- Two pieces a year, for the front end of a multirotor's right side truss.
- The post joins the two rails and takes the front motor beam's lift into them.
- Heights are from the beam's middle, on the post's centre line. Lower rail: top face at −32.3 mm, rising 1.5° forward. Top rail: underside at +64.1 mm, falling 3.5° forward. Both are 20 mm wide.
- The beam is bolted to the post's front by two M6 at +13 and −13 mm. Each bolt runs in a bush of 10 mm diameter that is welded into the post.
- A gusset lies on the outer face, flush with the rails, with one 4 mm rivet at +48 mm.
- Load: 736 N upward, 35 mm ahead of the post's centre line.
- Used outdoors.

Lift that acts 35 mm ahead of the post bends it with 736 × 0.035 = 26 N m. I choose 20 × 20 × 2 tube in 6061-T6, which is flush with the rails for the gusset. At a bolt, the holes leave a section that sees about 53 MPa even if the bush is taken to carry nothing. The limit beside a weld is about 110.

The ends are sawn 1.5° and 3.5° off square, so the post stands upright between two rails that are not parallel.

The front wall has two 10.2 mm holes to let the bushes in. The rear wall has only 6.6 mm for the bolts, so each bush stands on the inside of that wall and the bolt cannot squeeze the tube. The outer wall has one 4.1 mm hole at +48 mm for the gusset's rivet. Without it, nothing would hold the gusset to the post. It is drilled through the gusset as it lies in place.

The model, in CadQuery:

```python
"""Right nose post. z runs up from the middle of its lower end, 32.3 mm below the beam's middle; x points outboard and y forward."""

import math
import cadquery as cq

ROTOR_X = 900
FRONT_Z = 380  # middle of the beam
BEAM_W = 40
PACKER_T = 5
RAIL = (20, 30, 2)
TUBE = (20, 20, 2)
HALF, RAIL_HALF = TUBE[0] / 2, RAIL[1] / 2
TOP_Z, TOP_ANGLE = 512, 3.5  # top rail at x = 0
LOW_Z, LOW_ANGLE = 315, -1.5  # lower rail at x = 0
END_POST_X = ROTOR_X - BEAM_W / 2 - PACKER_T - HALF
BEAM_BOLT_Z = 13
RIVET_HOLE = 4.1
CLEAR = {3: 3.4, 4: 4.5, 5: 5.5, 6: 6.6, 8: 9}
SLEEVE_D = {6: 10, 8: 12}
SLEEVE_PLAY = 0.2
SIDES = (-1, 1)


def rail_height(x, z0, angle, above):
    """The height of a rail at x: on its centre line, or on a face so far above it."""
    return z0 + x * math.tan(math.radians(angle)) + above / math.cos(math.radians(angle))


start_z = rail_height(-END_POST_X, LOW_Z, LOW_ANGLE, HALF)
length = rail_height(-END_POST_X, TOP_Z, TOP_ANGLE, -RAIL_HALF) - start_z
low_rise = HALF * math.tan(math.radians(LOW_ANGLE))
top_rise = HALF * math.tan(math.radians(TOP_ANGLE))

width, depth, wall = TUBE
deep = wall + 4
bolts = [(0, FRONT_Z - start_z + side * BEAM_BOLT_Z) for side in SIDES]

# the tube, with its ends sawn to butt against the rails
post = (
    cq.Workplane("YZ")
    .polyline([(-HALF, low_rise), (HALF, -low_rise), (HALF, length - top_rise), (-HALF, length + top_rise)])
    .close()
    .extrude(width / 2, both=True)
)
bore = cq.Workplane("XY", origin=(0, 0, -width)).rect(width - 2 * wall, depth - 2 * wall).extrude(length + 2 * width)

# each bolt's sleeve passes the near wall and stands on the inside of the far one
sleeve_holes = cq.Workplane("XZ", origin=(0, HALF, 0)).pushPoints(bolts).circle((SLEEVE_D[6] + SLEEVE_PLAY) / 2).extrude(deep)
bolt_holes = cq.Workplane("XZ", origin=(0, -HALF, 0)).pushPoints(bolts).circle(CLEAR[6] / 2).extrude(-deep)

# for the gusset's rivet, in the outer wall
rivet_hole = cq.Workplane("YZ", origin=(HALF, 0, length - 16)).circle(RIVET_HOLE / 2).extrude(-deep)

result = post.cut(bore).cut(sleeve_holes).cut(bolt_holes).cut(rivet_hole)
```
